Please design the top plate of a small guarded quadcopter. Everything hangs from it or sits on it. Datum: its centre, y to the rear.

- Motors below at x, y = ±30.05 mm, each on two M2 screws 9 mm apart fore and aft. The shaft clip at each motor's centre must be reachable from above.
- M2 screws on both centre lines: posts at 30.05 mm, main board at 18.03 mm.
- Camera bracket, base about 27 x 6 mm: M1.6 screws at x ±11.2, y -28.85.
- An upright USB socket, 7.5 x 2.5 mm, at y 13.5, plugged from above.
- A 1.6 mm square rubber band, threaded through the plate, holds a 45 x 24 mm pack on top.

Propellers of 46 mm draw air past the plate. Loads: 1.2 N up at each motor, 40 N down near the centre. Dry halls; 200 a year.

The plate has to join many points while leaving the air free, so it is a lattice: four diagonal arms, outer braces at the sides and rear, and short spokes to the posts.

I rout it from 2.5 mm phenolic laminate, which needs no tooling at 200 a year. Inside corners have a 1.2 mm radius, so a 2 mm cutter can enter. It measures 74.4 x 76.0 mm.

The arms are 4 mm wide. The rear pair narrows to 2.9 mm to make room for the USB plug. There, with no help from the braces, 1.2 N x 33 mm / 3.0 mm³ gives 13 MPa, against roughly 100 MPa for the laminate.

The motor pads are longer fore and aft, where their screws lie, and a 4.2 mm centre hole reaches the shaft clip. The battery band passes under the 2.4 mm bars beside a 10 mm centre window. A wider bar at the front carries the camera bracket.

The part in CadQuery (millimetres):

```python
"""X plate."""

from math import cos, radians, sin, sqrt
import cadquery as cq

wheelbase = 85
rotor_at = wheelbase / 2 / sqrt(2)  # the rotor axes, and the posts between them
sheet_t = 2.5
corner_r = 1.2  # inside corners of the routed plates
m2_clear = 2.2
m16_clear = 1.8
arm_w, rear_arm_inset = 4, 1.3
brace_in, brace_out = 28, 30.2
spoke_w, front_spoke_w = 2.4, 3.2
rear_bar = (17.6, 19.8)
hub_window, hub_out = 10, 7.4
diamond_in, diamond_out = 18.5, 22  # where the edges of the diagonal lattice bars cross the axes
boss_r = 2.2
pad_x, pad_y, pad_r = 8, 9.4, 2.7  # half diagonals and corner radius of a motor pad
motor_pcd, shaft_clear = 9, 4.2  # micro motor mount: M2 on a 9 mm circle
front_bar = (26.4, 6)  # under the camera bracket
board_pattern = 25.5  # whoop board mount: M2 on a 25.5 mm square
board_at = board_pattern / sqrt(2)
bracket_r = 2.5
bracket_boss_r = 4.1
leg_screw_x = 11.2
leg_screw_y = 1.2
rotors = {"rear left": (1, 1, -1, 71), "rear right": (-1, 1, 1, 70), "front right": (-1, -1, -1, 36), "front left": (1, -1, 1, 85)}
quarters = (0, 90, 180, 270)


def polar(r, angle):
    return r * cos(radians(angle)), r * sin(radians(angle))


def mirrored(half):
    """A polygon that is symmetric about the y axis, from its right half."""
    return [*half, *((-x, y) for x, y in reversed(half))]


def polygon_plate(points):
    return cq.Workplane("XY").polyline(points).close().extrude(sheet_t)


def rounded_polygon(points, radius):
    return polygon_plate(points).edges("|Z").fillet(radius)


motor_centres = [(sx * rotor_at, sy * rotor_at) for sx, sy, _, _ in rotors.values()]
post_centres = [polar(rotor_at, a) for a in quarters]
board_holes = [polar(board_at, a) for a in quarters]
motor_holes = [(x, y + side * motor_pcd / 2) for x, y in motor_centres for side in (1, -1)]
bracket_holes = [(side * leg_screw_x, leg_screw_y - rotor_at) for side in (1, -1)]


def x_plate_blank():
    """The X plate without its round holes."""
    edge = arm_w / sqrt(2)  # an arm's edge lies this far from the diagonal, along x or y
    outer_knee, inner_knee = ((diamond_out + edge) / 2, (diamond_out - edge) / 2), ((diamond_in - edge) / 2, (diamond_in + edge) / 2)
    window_tip = board_at - boss_r

    # frame, motor pads and post bosses
    plate = polygon_plate(mirrored([(front_spoke_w / 2, -rotor_at), (front_spoke_w / 2, front_spoke_w / 2 - diamond_out), (outer_knee[1], -outer_knee[0]),
                                    (brace_out - edge, -brace_out), (brace_out, -brace_out), (brace_out, brace_out)]))
    pad = rounded_polygon([(pad_x, 0), (0, pad_y), (-pad_x, 0), (0, -pad_y)], pad_r)
    for x, y in motor_centres:
        plate = plate.union(pad.translate((x, y, 0)))
    plate = plate.union(cq.Workplane("XY").pushPoints(post_centres[:3]).circle(boss_r).extrude(sheet_t))
    reach = brace_out + 0.8  # takes in the corners on the frame, not the pads' own roundings
    plate = (
        plate.edges("|Z")
        .edges(cq.selectors.BoxSelector((-reach, -brace_in, 0), (reach, reach, sheet_t)))
        .fillet(corner_r)
    )

    # front bar with its post boss
    bar = cq.Workplane("XY").center(0, leg_screw_y - rotor_at).rect(*front_bar).extrude(sheet_t).edges("|Z").fillet(bracket_r)
    boss = cq.Workplane("XY").pushPoints(post_centres[3:]).circle(bracket_boss_r - 1).extrude(sheet_t)
    plate = (
        plate.union(bar)
        .union(boss)
        .edges("|Z")
        .edges(cq.selectors.BoxSelector((-3, -35, 0), (3, -25, sheet_t)))
        .fillet(corner_r)
    )

    # windows
    plate = plate.cut(cq.Workplane("XY").rect(hub_window, hub_window).extrude(sheet_t).edges("|Z").fillet(corner_r))
    lattice = rounded_polygon(mirrored([(hub_out - edge, hub_out), inner_knee, (diamond_in - window_tip, window_tip)]), corner_r)
    for angle in quarters[1:]:
        plate = plate.cut(lattice.rotate((0, 0, 0), (0, 0, 1), angle))
    side_bay = [(brace_in, spoke_w / 2), (brace_in, brace_in - edge), outer_knee, (diamond_out - spoke_w / 2, spoke_w / 2)]
    rear_bay = [(spoke_w / 2, rear_bar[1]), (rear_bar[1] - edge, rear_bar[1]), (brace_in - edge, brace_in), (spoke_w / 2, brace_in)]
    for bay, sx, sy in [(side_bay, sx, sy) for sx in (1, -1) for sy in (1, -1)] + [(rear_bay, sx, 1) for sx in (1, -1)]:
        plate = plate.cut(rounded_polygon([(sx * x, sy * y) for x, y in bay], corner_r))
    usb_window = (
        polygon_plate(mirrored([(hub_out - rear_arm_inset, hub_out), (rear_bar[0] - rear_arm_inset, rear_bar[0])]))
        .cut(cq.Workplane("XY").center(0, board_at).circle(boss_r).extrude(sheet_t))
        .edges("|Z")
        .fillet(corner_r)
    )
    return plate.cut(usb_window)


result = (
    x_plate_blank()
    .faces(">Z")
    .workplane(origin=(0, 0, 0))
    .pushPoints([*post_centres, *board_holes, *motor_holes])
    .hole(m2_clear)
    .pushPoints(motor_centres)
    .hole(shaft_clear)
    .pushPoints(bracket_holes)
    .hole(m16_clear)
)
```
